A link carries surges from a plug contact to a wire terminal in a rail-mounted protective device. Heights count from the rail's middle and depths forward from its face, in mm.

- The link lies on a plate at depth 2. Housing ribs at heights 12.5 and 22.5 hold it down.
- A bronze contact, 7.6 wide and 5.6 high, sits on it at height 17.5. Unplugging pulls this with 30 N.
- At height 34.5 a wire is clamped against it at depth 11.5. The clamp's cage, 8 wide inside, passes round it.
- Two pairs of prongs, 5.5 apart, back it from depth 10.3. They leave 9.3 of height between them, centred on 34.5.
- The screwdriver pushes with 80 N.
- The roof is at height 40.4. A finger slanting in from above must not touch the link.
- The fuse lets through 140,000 A²s.
- Damp rooms; 200,000 a year.

The contact needs a flat foot at the back, and the wire a firm tongue further forward. One strip of 1.2 mm copper with two bends does both. It comes from a progressive die and is tinned against damp.

The screwdriver sizes it, not the current. Between the prongs the 7.6 mm wide tongue sees 80 x 9.3 / 4 / 1.82 = 102 MPa, which half-hard copper takes. The fuse's let-through warms the 9.1 mm² section by only 0.005 x 140,000 / 9.1² = 8 K.

The width leaves 0.2 mm on each side in the cage. The step forward is centred at height 26, so its bend ends at 28.1 and the lower prongs meet flat metal. The tip, at 40.2, is hollowed 1.1 mm deep and 5.1 mm wide. That keeps its middle from a finger, while the corners still rest on the upper prongs. At the other end, a 3.6 mm wide tab reaches under the lower rib.

The model, in FreeCAD:

```python
"""Terminal link."""

import FreeCAD as App
import Part
from FreeCAD import Vector

PLATE_T = 2
TONGUE_Y = -11.5
TONGUE_TOP = 40.2
LINK_W, LINK_T, LINK_R, TAB_W, TAB_L = 7.6, 1.2, 1.5, 3.6, 2.3
SCALLOP_D, SCALLOP_UP = 7, 2.4  # it keeps the tongue's tip from a slanted finger
LINK_PATH = [(-PLATE_T - LINK_T / 2, 11), (-PLATE_T - LINK_T / 2, 26), (TONGUE_Y + LINK_T / 2, 26), (TONGUE_Y + LINK_T / 2, TONGUE_TOP)]
TONGUE_BACK = TONGUE_Y + LINK_T


def bent(path, t, r, width):
    """Strip of thickness t along a centre line (y, z) with two bends, with inside radius r."""
    (y0, z0), (_, z1), (y1, _), (_, z2) = path
    h = t / 2
    inside = [Vector(0, y0 - h, z1 - h), Vector(0, y1 + h, z1 + h)]
    outside = [Vector(0, y0 + h, z1 + h), Vector(0, y1 - h, z1 - h)]
    points = [
        Vector(0, y0 + h, z0),
        outside[0],
        inside[1],
        Vector(0, y1 + h, z2),
        Vector(0, y1 - h, z2),
        outside[1],
        inside[0],
        Vector(0, y0 - h, z0),
    ]
    strip = Part.Face(Part.makePolygon(points + points[:1])).extrude(Vector(width, 0, 0))
    strip.translate(Vector(-width / 2, 0, 0))
    for corners, radius in ((inside, r), (outside, r + t)):
        edges = [e for e in strip.Edges if any(e.CenterOfMass.distanceToPoint(c) < 0.01 for c in corners)]
        strip = strip.makeFillet(radius, edges)
    return strip


# The part of the link that lies on the back plate ends in a narrow tab
foot_z = LINK_PATH[0][1]
tab = Part.makeBox(TAB_W, LINK_T, TAB_L, Vector(-TAB_W / 2, -PLATE_T - LINK_T, foot_z))
strip = bent([(LINK_PATH[0][0], foot_z + TAB_L)] + LINK_PATH[1:], LINK_T, LINK_R, LINK_W)
scallop = Part.makeCylinder(SCALLOP_D / 2, LINK_T, Vector(0, TONGUE_BACK, TONGUE_TOP + SCALLOP_UP), Vector(0, -1, 0))

result = strip.fuse(tab).cut(scallop).removeSplitter()
Part.show(result)
```
